This part carries a rover wheel's torque from the end of the shaft to the hub. It goes on last, after the wheel.

- Datum: the hub's outboard end face; z outward.
- Hub: aluminium, 20 mm across. Centring bore 11 mm across and 1.7 mm deep; six M2.5 threads on a 15 mm circle, for cap screws with 4.5 mm heads.
- Shaft: 8 mm across, hardened, with two flats 6 mm apart from z = -2.3 to its end at z = 2.2. An M4 thread in its end takes a screw and a 9 mm washer, which must pull the hub home through this part.
- Torque: 1.2 N m at the most, in both directions.
- Outdoors, sand and dust.
- 6 a year.

The flats press hard on a small area. 1.2 N m on an arm of about 3.5 mm is 340 N, on roughly 2.6 × 3.1 mm of each flat: about 40 MPa, reversing. Aluminium would wear loose there, so the cap is 303 stainless, which also needs no coating against weather.

It is turned as a 20 mm disc, 2.5 mm thick, with an 11 mm pilot 1.5 mm long. The pilot centres it, so the screws only hold and drive.

The milled slot is 6.08 mm wide, which leaves 0.08 mm on the flats. Its corner radius of 1.6 mm suits a 3 mm cutter, and starts where the shaft's flats end. A chamfer on the inner side helps it onto the shaft.

The outer face stands at 2.5 mm, 0.3 mm beyond the shaft's end. The washer therefore bears on the cap, not on the shaft, and pulls the hub tight.

The model, in CadQuery:

```python
"""Drive cap. Takes the torque from the shaft's two flats to the hub, in which its pilot centres it."""

import cadquery as cq

TANG = 6
HUB_D = 20
CAP_T = 2.5
CAP_PCD = 15
CAP_SCREWS = 6
CAP_SLOT, CAP_PILOT, CAP_PILOT_L = (TANG + 0.08, 8.4, 1.6), 11, 1.5
LEAD = 0.3                                       # lead-in chamfers

CAP_SECTION = [(0, -CAP_PILOT_L), (CAP_PILOT / 2 - LEAD, -CAP_PILOT_L), (CAP_PILOT / 2 - 0.015, LEAD - CAP_PILOT_L), (CAP_PILOT / 2 - 0.015, 0), (HUB_D / 2, 0),
               (HUB_D / 2, CAP_T - 0.2), (HUB_D / 2 - 0.2, CAP_T), (0, CAP_T)]


def cap_slot():
    width, height, radius = CAP_SLOT
    return cq.Workplane("XY").rect(width, height).extrude(CAP_T, both=True).edges("|Z").fillet(radius)


cap = (
    cq.Workplane("XZ")
    .polyline(CAP_SECTION)
    .close()
    .revolve(360, (0, 0, 0), (0, 1, 0))
    .cut(cap_slot())
)

# the slot's mouth, without the pilot's full circle
cap = cap.faces("<Z").edges().filter(lambda e: e.Length() < CAP_PILOT).chamfer(LEAD)

cap = (
    cap.faces(">Z")
    .workplane(origin=(0, 0, CAP_T))
    .polarArray(CAP_PCD / 2, 0, 360, CAP_SCREWS)
    .hole(2.7, CAP_T)
)

result = cap
```
